One motor drives both rotors of a shredder, so a gear on the driven shaft has to turn the second shaft the other way and slightly slower, which keeps bringing new pairs of hooks together. It meshes at 168 mm centres with a gear of 22 teeth, module 8 and 20 degrees pressure angle, and sits on a hexagon 79.8 mm across flats; measured from the inner wall of a gear room 70 mm long, it is clamped between a ring at 5 mm and a sleeve at 65 mm, both bearing out to 96 mm across, while the room's floor lies 122 mm below the shaft and its roof 110 mm above. It runs in oil at 29.6 rpm, reverses after jams and may then have to pass on 3,030 Nm; 120 are needed a year.

The centres settle the tooth count: 8 x (20 + 22) / 2 = 168 mm. Twenty teeth drive the second shaft at 29.6 x 20 / 22 = 26.9 rpm, and they are enough to avoid undercut at 20 degrees.

In a jam the teeth carry 3,030 / 0.080 = 37.9 kN. Over the full 60 mm between ring and sleeve, with a form factor of 0.32, the root stress is 37,900 / (60 x 8 x 0.32) = 247 MPa. Case-hardened 16MnCr5 suits this: hard flanks, and a tough core for the shock of reversing.

The 80 mm hexagon carries torque both ways without a keyway. Its rounded corners leave 25 mm of steel under the tooth roots.

The blank is a plain ring 176 mm across, with no flange beside the teeth, so the hob runs out freely at both ends. Each tooth is 0.25 mm thinner than half the pitch, which is this gear's half of the pair's 0.5 mm backlash. The gear is ground after hardening.

The model, in CadQuery:

```python
"""Drive gear. Z runs along the shaft, from the end that bears on the ring, 5 mm from the gear room's inner wall."""

from math import acos, atan2, cos, degrees, hypot, pi, radians, sin, tan
import cadquery as cq

REAR, FRONT = 1, -1  # the driven shaft and the second shaft
HEX_AF = 80
HEX_R = 8.5
MODULE, TEETH, BACKLASH, PRESSURE_ANGLE, HOB_TIP_R = 8, {REAR: 20, FRONT: 22}, 0.5, 20, 1.6
GEAR_W = 60
GEAR_EDGE = 1.5


def polar(radius, angle):
    return radius * cos(radians(angle)), radius * sin(radians(angle))


def hex_bore():
    return (
        cq.Workplane("XY")
        .polygon(6, HEX_AF / cos(radians(30)))
        .extrude(GEAR_W)
        .edges("|Z")
        .fillet(HEX_R)
    )


def gear_blank(teeth):
    return (
        cq.Workplane("XY")
        .circle(MODULE * (teeth + 2) / 2)
        .extrude(GEAR_W)
        .edges("%CIRCLE")
        .chamfer(GEAR_EDGE)
    )


def tooth_side(teeth):
    """Root fillet and involute flank as the hob generates them, each as (radius, degrees from the middle of the gap)."""
    pitch, slope = MODULE * teeth / 2, radians(PRESSURE_ANGLE)
    base, tip, half_gap, depth = pitch * cos(slope), pitch + MODULE, (pi * MODULE + BACKLASH) / 4, 1.25 * MODULE - HOB_TIP_R
    land = half_gap - depth * tan(slope) - HOB_TIP_R / cos(slope)

    def trochoid(lean):
        across, up = depth * tan(lean) + HOB_TIP_R * sin(lean), pitch - depth - HOB_TIP_R * cos(lean)
        return hypot(across, up), degrees(atan2(across, up) - (depth * tan(lean) - land) / pitch)

    def involute(radius):
        return radius, degrees(half_gap / pitch - tan(slope) + slope + tan(acos(base / radius)) - acos(base / radius))

    root = [trochoid((pi / 2 - slope) * sin(k * pi / 16) / sin(6 * pi / 16)) for k in range(7)]
    return root, [root[-1], *[involute(root[-1][0] + (tip - root[-1][0]) * (k / 6) ** 1.5) for k in range(1, 7)]]


teeth = TEETH[REAR]

root, flank = tooth_side(teeth)
root_r, root_angle = root[0]
gap = (
    cq.Workplane("XY")
    .moveTo(root_r, 0)
    .threePointArc(polar(root_r, root_angle / 2), polar(root_r, root_angle))
    .spline([polar(*point) for point in root[1:]], includeCurrent=True)
    .spline([polar(*point) for point in flank[1:]], includeCurrent=True)
    .lineTo(flank[-1][0] + MODULE, 0)
    .close()
    .extrude(GEAR_W)
    .mirror("XZ", union=True)
)

result = gear_blank(teeth).cut(hex_bore())
for k in range(teeth):
    result = result.cut(gap.rotate((0, 0, 0), (0, 0, 1), 90 + (180 + 360 * k) / teeth))
```
